The moving parts of an ammeter need a common shaft, 20,000 a year. Everything on it turns through about 100° under a few micronewton-metres, so weight on the bearings costs accuracy.

Measure from the floor of the rear jewel cup; the front cup's floor is at 35.25 mm. At each end a hardened pivot, 0.38 across and 3 long, must stick out 1.1. Total end play is to be 0.05.

Three more things mount on the shaft:
- a damper drum with a 1.05 bore, from 1.1 to 2.6;
- a thin steel vane curled round the shaft, inner radius 0.64, from 4.9 to 26.4;
- a hub with a 1.05 bore, from 31.6 to 34.1.

The hub and drum must land at those heights without measuring. The shaft stands in an alternating magnetic field, in air up to 60 °C.

Weight and magnetism decide the material. In 6061 aluminium the shaft weighs 0.11 g; in steel it would be 0.32 g, and it would disturb the field. It is turned from bar.

The length follows from the cups: 35.25 less 0.05 of play and two pivots of 1.1 leaves 33.

The body is 1.3 across, which the vane's curl grips with 0.01 of interference on the radius. Both ends step down to 1.03, for 1.5 at the rear and 2.5 at the front. Drum and hub slip on with 0.02 on the diameter for adhesive and stop at the shoulders, so their heights come from the lathe and not from a gauge.

Each end has a 0.4 hole, 1.9 deep. A 3 mm pivot pushed to its floor sticks out 1.1, again without measuring. Small chamfers of 0.1 at the ends help the parts on.

The model, in FreeCAD:

```python
"""Staff. z = 0 is its rear end, 1.1 in front of the rear cup's floor when the pivot rests there; +z runs to the front.

STAFF_Z and HUB_Z are the places of the rear end and of the hub's shoulder from the panel's face; only their difference counts here.
"""

import FreeCAD as App
import Part
from FreeCAD import Vector

STAFF_D, STAFF_L, STAFF_Z, SEAT_BORE, BOND = 1.3, 33, -28, 1.05, 0.02  # hub, rotor and pivots slip on to a stop and are bonded
PIVOT_HOLE_D = 0.4
PIVOT_L = 3
PIVOT_OUT = 1.1
ROTOR_L = 1.5
HUB_Z = 2.5

# its shoulders place rotor and hub
shoulders = Part.makeCylinder(STAFF_D / 2, HUB_Z - STAFF_Z - ROTOR_L, Vector(0, 0, ROTOR_L))

staff = Part.makeCylinder((SEAT_BORE - BOND) / 2, STAFF_L)
rims = [e for e in staff.Edges if isinstance(e.Curve, Part.Circle)]
staff = staff.makeChamfer(0.1, rims).fuse(shoulders)

hole_depth = PIVOT_L - PIVOT_OUT
rear_hole = Part.makeCylinder(PIVOT_HOLE_D / 2, hole_depth)
front_hole = Part.makeCylinder(PIVOT_HOLE_D / 2, hole_depth, Vector(0, 0, STAFF_L - hole_depth))
staff = staff.cut(rear_hole).cut(front_hole).removeSplitter()

result = staff
Part.show(result)
```
